- Cover of a round junction box under a telescope's barrel.
- The box is 124 mm across outside and 106 mm inside. Six M3 threads, 7 mm deep, lie on a 115 mm circle, the first at 30°.
- A circuit board and its leads lie inside, below the rim.
- Plugs leave through the box's side, not through the cover.
- It must come off for service of the board.
- Handled in a hall and outdoors in dry weather, then used in vacuum; it need not hold pressure.
- Two a year.

The cover is a disc of 124 mm, flush with the box, so nothing catches a cable. It rests on the 9 mm wide rim under six M3 screws in 3.4 mm holes, and comes off without disturbing any plug.

Plate thickness is 4 mm. An M3 × 10 screw then has 6 mm of thread in the box, inside the 7 mm available.

A round boss of 52 mm stands 9 mm high, 16 mm off centre in both directions. It is hollowed from below to 44 mm, with a 4 mm roof like the rest of the cover, and adds 9 mm of headroom there.

For two a year the piece is milled from aluminium block: boss and holes from above, the hollow from below. Then it is painted to match the box.

The model, in FreeCAD:

```python
"""Junction lid."""

import math

import FreeCAD as App
import Part
from FreeCAD import Vector

CLEARANCE = {3: 3.4, 4: 4.5, 5: 5.5, 6: 6.6, 8: 9, 10: 11}
JUNCTION = (124, 22)
JUNCTION_PCD, JUNCTION_LID_T, JUNCTION_BOSS, JUNCTION_BOSS_AT = 115, 4, (52, 9), (16, 16)


def polar(radius, angle):
    return radius * math.cos(math.radians(angle)), radius * math.sin(math.radians(angle))


def circle(pcd, count, start=0):
    """Points of a bolt circle."""
    return [polar(pcd / 2, start + 360 * k / count) for k in range(count)]


def drill(shape, points, d, depth):
    """Holes up from the underside."""
    return shape.cut([Part.makeCylinder(d / 2, depth, Vector(x, y, 0)) for x, y in points])


def clear(shape, points, size, depth):
    """Clearance holes for screws."""
    return drill(shape, points, CLEARANCE[size], depth)


JUNCTION_BOLTS = circle(JUNCTION_PCD, 6, 30)


def make_junction_lid():
    (boss, high), t = JUNCTION_BOSS, JUNCTION_LID_T
    part = Part.makeCylinder(JUNCTION[0] / 2, t)
    part = part.fuse(Part.makeCylinder(boss / 2, high, Vector(*JUNCTION_BOSS_AT, t))).removeSplitter()
    part = drill(part, [JUNCTION_BOSS_AT], boss - 8, high)
    return clear(part, JUNCTION_BOLTS, 3, t)


result = make_junction_lid()
Part.show(result)
```
